The left wing of a small drone leaves a bay for its aileron from 182 to 438 mm out from the centreline. The hinge is an adhesive film, 13.6 mm wide, along the top at station 370 behind the nose; the wing's trailing edge is at station 400. The wing is 9.5 mm thick at the hinge inboard, 7.4 mm outboard and 3 mm at the trailing edge. Its own edge slopes forward from the hinge to about station 364 underneath. Travel is 20° each way. At 100 km/h the air load is 3.6 N, or 54 N mm about the hinge. A control horn with a base of 12 × 13 mm goes underneath, 250.5 mm out at station 381, screwed to a backing plate of the same size, whose two 3.6 mm bosses come through from above. A carbon strip of 2 × 2 × 234 mm is available as a stiffener. Six thousand a year.

With only 3.6 N spread along a continuous hinge, solid EPP foam is enough, steam-moulded to continue the wing's wedge. It is 254 mm long, which leaves 1 mm at each end.

The front face starts 0.5 mm behind the hinge line and slopes to 2 mm at the bottom. At 20° down, the lower edge swings forward to about station 369, still some 4 mm clear of the wing. The top is sunk 0.1 mm along the hinge for the film. This seat is flat but the wedge twists a little, so at the film's rear edge the seat runs out to nothing inboard and is 0.3 mm deep outboard. The film is pressed down onto the foam, and lies flush to within 0.3 mm.

A slender foam wedge bends and warps easily, so a groove along the underside at station 381 takes the carbon strip. The horn sits across that strip, and its pull goes into carbon as well as foam.

Above the horn a recess lets the backing plate in and leaves 3.6 mm to be clamped: foam, except where the 2 mm strip crosses under 1.6 mm of foam. Two holes pass its bosses, 4 mm ahead of and behind the strip's middle, so they miss it by 1.2 mm. The foam over the strip and between it and the holes is thinner than a bead, and may not fill in the mould. The clamp doesn't rely on it, since horn and plate bear on the full 3.6 mm of foam on either side.

The model, in FreeCAD:

```python
"""Left aileron."""

import FreeCAD as App
import Part
from FreeCAD import Vector
from math import radians, tan

CENTRE_Z = 90.5
ROOT_X, TIP_X, TE_Y, TE_T = 56, 441, 400, 3  # trailing edge 3 thick
WING_Z, ANHEDRAL = CENTRE_Z, 0.8
KNEE, KNEE_T = 38, (12.5, 8.5)  # the straight wedge ahead of the trailing edge; thickness at root and tip
AILERON_X, AILERON_Y = (183, 437), 370
HINGE_GAP, HINGE_BEVEL = 1, (5.5, 2)
TAPE_W = 14
TAPE_SINK = 0.1
STRIP, STRIP_X, STRIP_Y = 2, (194, 428), 381
WING_HORN = (250.5, STRIP_Y)
HORN_BASE = (12, 13, 1.2)
HORN_SCREW = (3.6, 4)
HORN_GRIP = 3.6
BACKING_BOSS = 3.6


def between(a, b, at):
    """The value at a station on the straight line through two (station, value) points."""
    return a[1] + (b[1] - a[1]) * (at - a[0]) / (b[0] - a[0])


def block(x0, x1, y0, y1, z0, z1):
    return Part.makeBox(x1 - x0, y1 - y0, z1 - z0, Vector(x0, y0, z0))


def wing_under(x):
    return WING_Z - (x - ROOT_X) * tan(radians(ANHEDRAL))


def knee_thickness(x):
    return between((ROOT_X, KNEE_T[0]), (TIP_X, KNEE_T[1]), x)


def wing_top(x, y):
    """Height of the wedge ahead of the trailing edge."""
    return wing_under(x) + between((TE_Y, TE_T), (TE_Y - KNEE, knee_thickness(x)), y)


def tape_seat():
    a, b = (Vector(x, AILERON_Y, wing_top(x, AILERON_Y) - TAPE_SINK) for x in AILERON_X)
    length, at = (b - a).Length, (a + b) * 0.5
    # x along the hinge and z up
    along = Vector(1, 0, wing_top(at.x + 1, at.y) - wing_top(at.x, at.y))
    back = Vector(0, 1, wing_top(at.x, at.y + 1) - wing_top(at.x, at.y))
    up = along.cross(back)
    place = App.Placement(at, App.Rotation(along, up.cross(along), up, "ZXY"))
    seat = block(-length / 2 - 2, length / 2 + 2, -TAPE_W / 2, TAPE_W / 2, 0, 3)
    return seat.transformed(place.toMatrix())


def body():
    outlines = []
    for x in AILERON_X:
        front, chin = AILERON_Y + HINGE_GAP / 2, AILERON_Y + HINGE_BEVEL[1]
        points = [
            Vector(x, front, wing_top(x, front)),
            Vector(x, TE_Y, wing_top(x, TE_Y)),
            Vector(x, TE_Y, wing_under(x)),
            Vector(x, chin, wing_under(x)),
        ]
        outlines.append(Part.makePolygon(points + points[:1]))
    return Part.makeLoft(outlines, True, True).cut(tape_seat())


def under_place(x, y):
    return App.Placement(Vector(x, y, wing_under(x)), App.Rotation(Vector(0, 1, 0), ANHEDRAL))


def horn_plane():
    """Under the surface: z points away from it, y forward."""
    return under_place(*WING_HORN) * App.Placement(Vector(), App.Rotation(Vector(1, 0, 0), 180))


def horn_seat():
    """The recess for the horn's backing plate, and the holes for its two bosses."""
    holes = [Part.makeCylinder(BACKING_BOSS / 2, 11, Vector(way * HORN_SCREW[0], -way * HORN_SCREW[1], -10)) for way in (1, -1)]
    recess = block(-HORN_BASE[0] / 2, HORN_BASE[0] / 2, -HORN_BASE[1] / 2, HORN_BASE[1] / 2, -15, -HORN_GRIP)
    return [cut.transformed(horn_plane().toMatrix()) for cut in (recess, *holes)]


def make_left_aileron():
    half = (STRIP_X[1] - STRIP_X[0]) / 2
    strip = block(-half, half, -STRIP / 2, STRIP / 2, -1, STRIP)
    aileron = body().cut(strip.transformed(under_place(sum(STRIP_X) / 2, STRIP_Y).toMatrix()))
    for cut in horn_seat():
        aileron = aileron.cut(cut)
    return aileron.removeSplitter()


result = make_left_aileron()
Part.show(result)
```
